Backup batteries for a robot's encoders sit in a small cast box under a flat lid. The box stands in a welding cell and must stay free of dust and spatter. Design the seal between rim and lid; 1,500 are needed a year.

- Rim: milled flat, 62 × 182 mm outside with 6 mm corners. Its opening is about 49 × 169 mm with 17 mm corners.
- Four M4 screws stand at the corners of a 46 × 166 mm rectangle, centred on the rim.
- A spacer ring of 7 mm diameter round each screw holds the lid exactly 2 mm above the rim.
- The lid comes off at each battery change, and the seal is used again.

Since the spacers fix the gap at 2 mm, I can choose the squeeze by the sheet's thickness alone. Closed-cell foam of 3 mm gives one third, which seals well. Held so for long, the foam takes some permanent set, but the gap stays at 2 mm, so it can be used again while it springs back far enough. Measure it at each battery change, and renew it once it is thinner than 2.5 mm, where the squeeze is down to a fifth.

It is die-cut as one frame. The outside follows the rim, 62 × 182 mm. The window is 50 × 170 mm, which leaves a strip 6 mm wide along the sides. A strip that narrow has no room for the screws, so the window's corners have a radius of 24 mm. That leaves 3.4 mm of foam inside each hole and over 4 mm outside it. Of the 3.4 mm only about 1.5 mm rests on the rim, whose opening reaches further into the corners; the rest hangs free and seals nothing. That narrow land only has to stop what creeps in past a screw, since the foam outside the hole lies wholly on the rim.

The holes are 7.4 mm, to pass the 7 mm spacers. If they fitted only the screws, the foam would lie under the spacers and the lid would have no fixed height.

The part in CadQuery (millimetres):

```python
"""Lid gasket. The origin is not the rim's middle but the axis on which the robot turns on its base: the frame's middle is at x = -274, y = 43."""

import cadquery as cq


def oblong(u0, u1, v0, v1, r, thickness):
    return (
        cq.Workplane("XY", origin=((u0 + u1) / 2, (v0 + v1) / 2, 0))
        .rect(u1 - u0, v1 - v0)
        .extrude(thickness)
        .edges("|Z")
        .fillet(r)
    )


GASKET = 3
BATTERY_BOX = (-305, -243, -48, 134)
BATTERY_AT = (sum(BATTERY_BOX[:2]) / 2, sum(BATTERY_BOX[2:]) / 2)
LID_TAPS = (46, 166)
LID_GASKET = (*BATTERY_BOX, 6), (*(edge + inset for edge, inset in zip(BATTERY_BOX, (6, -6, 6, -6))), 24), LID_TAPS, 7.4


def gasket(edge, window, spots, hole, thickness=GASKET):
    frame = oblong(*edge, thickness).cut(oblong(*window, thickness))
    holes = (
        cq.Workplane("XY", origin=(*BATTERY_AT, 0))
        .rarray(*spots, 2, 2)
        .circle(hole / 2)
        .extrude(thickness)
    )
    return frame.cut(holes)


result = gasket(*LID_GASKET)
```
